Two suspension arms of a small tracked robot swing on one shared pin, which crosses the track's bay between two walls. Depths run outward from the hull side.

- A 3 mm lug lies at 0 to 3 mm and a 3.2 mm side plate at 3 to 6.2 mm. Both are plastic and have 3.25 mm holes. The pin must hold the two together.
- The bay is 42 mm wide, from 6.2 to 48.2 mm. The arms have 4.1 mm bores and must swing freely.
- The outer wall has a blind 4.3 mm pocket, 2.4 mm deep. It goes on last.
- The worst load is 70 N, near the middle of the bay.
- On the bench, before the outer wall is on, both ends can be reached with a screwdriver.
- The pin must not work loose as the arms rock.
- Needed: 600 a year.

With 70 N in the middle of 42 mm, a 4 mm pin sees 70 x 42 / 4 / 6.28 = 117 MPa. That is easy for steel, so I use free-cutting bar at its bright size and turn only the ends.

One end steps down to a 3.2 mm foot, 6.2 mm long, exactly the thickness of plate and lug. The shoulder bears on the plate. An M2 thread in the foot takes a screw whose head seats on the foot's end, steel on steel. The head also overlaps the lug and keeps it on. The screw can then be drawn tight without crushing plastic, which would creep and let it loosen. With its head right at the mouth of the thread it has hardly any length to stretch, so I buy it with a dry nylon locking patch, which keeps it from turning out as the arms rock.

The other end has a slot 1 mm wide and 0.8 mm deep, milled after turning, so a blade can hold the pin while the screw is driven. The whole pin is 50.3 mm long and stops 0.3 mm short of the pocket's floor. Small chamfers lead it into the bores.

The model, in FreeCAD:

```python
"""Pivot. Its foot runs through side plate and lug, and the M2 screw seats on its end, steel on steel; a blade holds it by the slot"""

import FreeCAD as App
import Part
from FreeCAD import Vector

GAP = 0.3  # from the pin's end to the pocket's floor
LEAD_IN = 0.3
HULL_IN = 30
HULL_OUT = 33
PLATE = 3.2
BAY = 42  # between side plate and outer wall
LUG_T = HULL_OUT - HULL_IN
POCKET = 2.4  # depth of the blind pocket in the outer wall
PIVOT_D = 4
PIVOT_FOOT_D = 3.2
PIVOT_FOOT_L = LUG_T + PLATE
PIVOT_THREAD = 5
PIVOT_L, PIVOT_SLOT = PIVOT_FOOT_L + BAY + POCKET - GAP, (1, 0.8)  # the slot's width and depth

foot, shank = PIVOT_FOOT_D / 2, PIVOT_D / 2
points = [(0, 0), (foot - 0.15, 0), (foot, LEAD_IN), (foot, PIVOT_FOOT_L), (shank, PIVOT_FOOT_L), (shank, PIVOT_L - LEAD_IN), (shank - LEAD_IN, PIVOT_L), (0, PIVOT_L), (0, 0)]
profile = Part.Face(Part.makePolygon([Vector(x, 0, z) for x, z in points]))
pivot = profile.revolve(Vector(0, 0, 0), Vector(0, 0, 1), 360)
pivot = pivot.cut(Part.makeCylinder(1, PIVOT_THREAD))
pivot = pivot.cut(Part.makeCylinder(0.8, PIVOT_THREAD + 1.5))

width, depth = PIVOT_SLOT
slot = Part.makeBox(PIVOT_D + 2, width, depth + 1, Vector(-shank - 1, -width / 2, PIVOT_L - depth))
pivot = pivot.cut(slot)

result = pivot
Part.show(result)
```
